This inner half of a greased gearbox is used on both sides of a floor toy, turned over on the right, 120,000 a year. With x from the drive shaft and z outboard from the motor's seat, the motor (24.2 mm can, 18.3 across flats, 8 mm boss) is at x = -52.8; 2 x 22 mm pins start at z = 1 at x = -40.8, -28.8 and -14.4; their gears start at z = 3.5, 7.2 and 11.0, the output gear at 15.4, all within 11.2 mm radius; the shaft's 6 mm bush, with a 9 mm flange inboard of z = 0, carries 57 N; and the lid closes at z = 21.5. The body has screw bosses at x = -31 and 11, z = -6, their tops 1.2 mm below the shaft plane, and supporting ribs 14.8 mm below and 14.9 mm above it. It also has a stop at z = -32.7, 0.15 mm behind the motor's rear bearing.

One moulding can serve both sides if it is the same above and below the shaft plane, so I make everything symmetrical about that plane, including the ears for the body's screws. They are about 2.4 mm thick and centred on it. Their forks open inboard, along the mould's draw, and need no side core.

The box is 85 x 29.4 mm, which fits between the ribs. It is ABS, with 1.6 mm walls and a 2 mm floor. A cradle 14 mm long holds the motor with 0.1 mm all round at its seat, which draft opens to 0.25 mm at the mouth, and its flats keep the can from turning. The body's stop keeps the motor from sliding out.

The pins are pressed into blind holes of 1.97 mm, which grip each over at least 2 mm. Round each pin a post rises to 0.2 mm below its gear, so the three gears find their height without washers. A rib does the same for the output gear, with 0.3 mm. The bush goes into a 5.95 mm hole, and its flange bears on the floor's outside.

CAD program (CadQuery, mm):

```python
"""Gear case. The inner half of a gearbox, the same left and right. z points outboard from the motor's seat, on the drive shaft's axis."""

import math
import cadquery as cq

DRAFT = 0.6  # degrees, on ribs, bosses and bores
LEAN = math.tan(math.radians(DRAFT))
PLAY = 0.2  # between mouldings
GRIP = 0.05  # interference that centres a part in plastic; a shoulder, flat or ring holds it
SLIP = 0.06  # a side, where a moulded seat takes a part that doesn't move in it
SEAT_LAND = 2.8  # the part of a seat that has no draft
SCREW = dict(d=2.6, length=8, head=4.9, high=2.16, pilot=2.08, clear=2.9, boss=5.2)
JOURNAL_BORE = 3
MODULE = 0.6
MESHES = [(10, 30, 67, 3), (10, 30, 70.7, 3), (12, 36, 74.5, 3.6), (12, 36, 78.9, 5)]
GEAR_Y = [-sum(MODULE * (p + w) / 2 for p, w, _, _ in MESHES[k:]) for k in range(5)]
CASE_X, LID_X = 63.5, 85  # the motor's seat, and the joint of case and lid
CASE_SIZE, CASE_MID, CASE_R = (85, 29.4), -24.6, 12
CASE_FLOOR = 2
CASE_WALL = 1.6
CASE_INSIDE_R = CASE_WALL / 2
CASE_SCREWS = [(-34.8, 11.6), (-34.8, -11.6), (14.6, 0)]
CASE_EARS, EAR_X, EAR_THICK = (-31, 11), 57.5, 2.4
PIN_D = 2
PIN_X = 64.5
INNER_BUSH = dict(bore=JOURNAL_BORE, d=6, length=4, flange=9, thick=1.5)
MOTOR = dict(d=24.2, flats=18.3, body=30.8, cap=6, tabs=3.5, shaft=2, shaft_length=10, boss=8, boss_high=2)  # 280 can
CRADLE_LENGTH = 14


def post(x, y, tip, root, d):
    """A boss or cored hole along z, d across at its tip, with draft."""
    high = abs(root - tip)
    return cq.Solid.makeCone(d / 2, d / 2 + high * LEAN, high, cq.Vector(x, y, tip), cq.Vector(0, 0, math.copysign(1, root - tip)))


def bore(x, y, z0, z1, d):
    return cq.Solid.makeCylinder(d / 2, abs(z1 - z0), cq.Vector(x, y, min(z0, z1)))


def pilot(x, y, mouth, floor, screw):
    """A cored hole for a tapping screw. It narrows with depth."""
    return post(x, y, floor, mouth, screw["pilot"] - 2 * LEAN * abs(mouth - floor))


def seat(x, y, floor, mouth, d):
    """A cored hole that fits a pin or bush along its last SEAT_LAND, and opens with draft from there."""
    land = floor + math.copysign(SEAT_LAND, mouth - floor)
    return bore(x, y, floor, land, d).fuse(post(x, y, land, mouth, d))


def rib(x0, x1, y0, y1, tip, root):
    """A rib or pocket along z, x0 to x1 by y0 to y1 at its tip, with draft."""
    wide, thick, grow = abs(x1 - x0), abs(y1 - y0), 2 * abs(root - tip) * LEAN
    return (
        cq.Workplane("XY", origin=((x0 + x1) / 2, (y0 + y1) / 2, tip))
        .rect(wide, thick)
        .workplane(offset=root - tip)
        .rect(wide + grow, thick + grow)
        .loft(ruled=True)
    )


def u_notch(plane, r, high, depth):
    """A round-ended notch that opens toward the plane's y, with draft, drawn out along its normal."""
    wide = r + high * 2 * LEAN
    return (
        cq.Workplane(plane)
        .moveTo(r, 0)
        .threePointArc((0, -r), (-r, 0))
        .lineTo(-wide, high)
        .lineTo(wide, high)
        .close()
        .extrude(depth)
    )


def case_outline(less):
    return (
        cq.Sketch()
        .rect(CASE_SIZE[0] - 2 * less, CASE_SIZE[1] - 2 * less)
        .vertices()
        .fillet(CASE_R - less)
    )


def can_outline(more):
    r, y = MOTOR["d"] / 2 + more, MOTOR["flats"] / 2 + more
    x = math.sqrt(r**2 - y**2)
    return (
        cq.Sketch()
        .segment((-x, -y), (x, -y))
        .arc((x, -y), (r, 0), (x, y))
        .segment((x, y), (-x, y))
        .arc((-x, y), (-r, 0), (-x, -y))
        .assemble()
    )


def drafted(x, top, bottom, upper, lower):
    """A block from the outline upper at z = top to the outline lower at z = bottom."""
    return (
        cq.Workplane("XY", origin=(x, 0, top))
        .placeSketch(upper, lower.moved(cq.Location((0, 0, bottom - top))))
        .loft(ruled=True)
    )


deep, pin_end = LID_X - CASE_X, PIN_X - CASE_X - 0.1

case = drafted(CASE_MID, deep, 0, case_outline(0), case_outline(deep * LEAN))
case = case.faces("<Z").edges().fillet(CASE_INSIDE_R + CASE_WALL)

# the motor's cradle
cradle_high = CASE_FLOOR + CRADLE_LENGTH
case = case.union(drafted(GEAR_Y[0], CASE_FLOOR, -CRADLE_LENGTH, can_outline(1.7), can_outline(1.7 - cradle_high * LEAN)))
case = case.cut(drafted(GEAR_Y[0], 0, -CRADLE_LENGTH, can_outline(PLAY / 2), can_outline(PLAY / 2 + CRADLE_LENGTH * LEAN)))
case = case.faces(cq.selectors.NearestToPointSelector((GEAR_Y[0], 0, 0))).edges().fillet(CASE_INSIDE_R)

# the inside
inside_low = CASE_WALL + (deep - CASE_FLOOR) * LEAN
case = case.cut(drafted(CASE_MID, deep, CASE_FLOOR, case_outline(CASE_WALL), case_outline(inside_low)))
case = case.faces(cq.selectors.NearestToPointSelector((CASE_MID, 0, CASE_FLOOR))).edges().fillet(CASE_INSIDE_R)

bosses = [post(x, y, deep, CASE_FLOOR - 0.2, SCREW["boss"] - 0.2) for x, y in CASE_SCREWS]
bosses += [post(GEAR_Y[k + 1], 0, MESHES[k][2] - CASE_X - PLAY, 1, 4.1) for k in range(3)]
bosses += [post(0, 0, INNER_BUSH["length"] - INNER_BUSH["thick"], 1, INNER_BUSH["d"] + 3)]
for boss in bosses:
    case = case.union(boss)
case = case.union(rib(3.3, 8, -0.6, 0.6, MESHES[-1][2] - CASE_X - 0.3, 1))  # keeps the output gear from walking inward

for y in CASE_EARS:  # forked ears for the screws into the tub
    case = case.union(rib(y - 4.5, y + 4.5, -EAR_THICK / 2 + 0.05, EAR_THICK / 2 - 0.05, EAR_X - CASE_X - 3.5, 0.5))
    case = case.cut(u_notch(cq.Plane((y, -3, EAR_X - CASE_X), (1, 0, 0), (0, 1, 0)), SCREW["clear"] / 2, 5, 6))

holes = [pilot(x, y, deep, deep - 11, SCREW) for x, y in CASE_SCREWS] + [seat(y, 0, pin_end, deep, PIN_D - 0.03) for y in GEAR_Y[1:4]]
holes += [post(x, y, deep - 12.4, 0, 2.2) for x, y in CASE_SCREWS[:2]]  # two bosses are cored from behind
holes += [bore(GEAR_Y[0], 0, 0, CASE_FLOOR, MOTOR["boss"] + 2 * SLIP), bore(0, 0, 0, deep, INNER_BUSH["d"] - GRIP)]
for hole in holes:
    case = case.cut(hole)

result = case
```
